A sweeper robot's roof needs a dark pane over its front, to hide four trimming holes and the raw front edge of the roof skin, which ends about 30 mm short of the seam with the nose. The pane is bonded onto the skin's given outer surface, a double-curved shell about 665 mm wide whose crown stands 100 to 130 mm above its long edges; the seam lies in a plane that rises 36° toward the front, and the pane must stop 1.5 mm short of it. It sees sun, rain, grit and low branches, the rearmost holes are 520 mm ahead of the rear axle and 180 mm either side of the centre line, and 200 panes are needed a year.

The pane must follow a double curve, survive branches and cover what lies under it. Opaque black polycarbonate does this: it is tough, and it hides the holes without paint, where a smoked sheet would let them show through. Bare polycarbonate turns yellow and brittle in the sun, so I take sheet with a UV-protected face, and that face goes outward. I vacuum form it 3 mm thick, on a mould that follows the roof surface with 0.15 mm left for adhesive. The mould is made about 0.6% larger, because the pane shrinks by nearly 4 mm over its width as it cools. Formed shells still scatter by up to 1 mm, so 0.15 mm is only the nominal film: the adhesive must be an elastic paste that fills gaps of 1 mm.

The trimming settles the rest. I turn the forming frame by 36°, so that the seam plane becomes level in the mould. The front edge is then one flat cut, 1.5 mm behind the seam. The rear edge is a cut square to it, and the sides are two parallel cuts 628 mm apart. No edge needs a curved router path.

The rear cut passes behind the rearmost trimming holes, so all four are covered. The pane has no holes of its own, because adhesive holds it and nothing passes through it.

The part in CadQuery (millimetres):

```python
"""Roof glazing, drawn as it lies in the mould.

The origin is on the centre line, 462 ahead of the rear axle and 1036 above the floor. x runs to the rear and 36 degrees down,
y to the robot's right, z square to the seam plane. The rows and the seam below count from the rear axle and the floor, x to the rear.
"""

import math
import cadquery as cq

GLASS = 3
SEAM = 3
BOND = 0.15
ROOF_ROWS = [(-866, 975, -712, 895, 330), (-833, 1024, -697, 923, 330), (-770, 1058, -668, 945, 330), (-666, 1085, -590, 970, 331),
             (-534, 1110, -480, 984, 333), (-380, 1125, -360, 994, 334), (-240, 1127, -240, 999, 334), (-100, 1121, -100, 1001, 334),
             (20, 1110, 20, 999, 332), (110, 1099, 110, 994, 329)]
HOOP_SECTION = [(0, 1), (0.22, 0.99), (0.48, 0.92), (0.72, 0.79), (0.885, 0.63), (0.95, 0.43), (0.98, 0.2), (1, 0), (1.018, -0.2)]  # share of the half width, of the depth
FRONT_SEAM = [(-855, 289), (-836, 405), (-804, 563), (-766, 720), (-728, 847), (-712, 892), (-696, 921)]
BROW_ANGLE = 36
ROOF_GLASS_Y = 314
ROOF_GLASS_END = (-462, 1036)

SECTION = HOOP_SECTION[:0:-1] + [(-y, z) for y, z in HOOP_SECTION]


def sin(degrees):
    return math.sin(math.radians(degrees))


def cos(degrees):
    return math.cos(math.radians(degrees))


def blend(rows, t):
    """A smooth curve that the rows steer; t runs from 0 at the first row to 1 at the last."""
    ends = [[2 * a - b for a, b in zip(rows[i], rows[j])] for i, j in ((0, 1), (-1, -2))]
    steer, s = [ends[0], *rows, ends[1]], t * (len(rows) - 1)
    k = min(max(int(s), 0), len(rows) - 2)
    f = s - k
    shares = ((1 - f) ** 3, 3 * f ** 3 - 6 * f * f + 4, -3 * f ** 3 + 3 * f * f + 3 * f + 1, f ** 3)
    return [sum(w * row[i] for w, row in zip(shares, steer[k:k + 4])) / 6 for i in range(len(rows[0]))]


def point(u, v):
    """The outer face of the hoop: the crowned section carried along the rows."""
    (cx, cz, sx, sz, half), (wide, deep) = blend(ROOF_ROWS, u), blend(SECTION, 1 - v)
    return cq.Vector(sx + (cx - sx) * deep, half * wide, sz + (cz - sz) * deep)


def normal(u, v, d=1e-4):
    a = point(u + d, v) - point(u - d, v)
    b = point(u, v + d) - point(u, v - d)
    return a.cross(b).normalized()


def face(lift):
    """The surface, lifted outward."""
    us = [k / (len(ROOF_ROWS) - 1) for k in range(len(ROOF_ROWS))]
    vs = [k / (len(SECTION) - 1) for k in range(len(SECTION))]
    ribs = [cq.Edge.makeSpline([point(u, v) + normal(u, v) * lift for v in vs], parameters=vs) for u in us]
    return cq.Solid.makeLoft([cq.Wire.assembleEdges([rib]) for rib in ribs]).Faces()[0]


def wall(inner, outer):
    """The solid between two lifts."""
    faces = [face(inner), face(outer)]
    rims = [cq.Face.makeRuledSurface(a, b) for a, b in zip(faces[0].Edges(), faces[1].Edges())]
    return cq.Solid.makeSolid(cq.Shell.makeShell(faces + rims)).fix()


# The roof glazing is formed square to the seam in front of it.
brow_frame = cq.Plane(
    origin=(ROOF_GLASS_END[0], 0, ROOF_GLASS_END[1]),
    xDir=(cos(BROW_ANGLE), 0, -sin(BROW_ANGLE)),
    normal=(sin(BROW_ANGLE), 0, cos(BROW_ANGLE)),
)

floor = brow_frame.toLocalCoords(cq.Vector(FRONT_SEAM[-1][0], 0, FRONT_SEAM[-1][1])).z + SEAM / 2

outline = (
    cq.Workplane("XY", origin=(-600, 0, floor))
    .box(600, 2 * ROOF_GLASS_Y, 300 - floor, centered=(False, True, False))
)

result = cq.Workplane(obj=brow_frame.toLocalCoords(wall(BOND, BOND + GLASS))).intersect(outline)
```
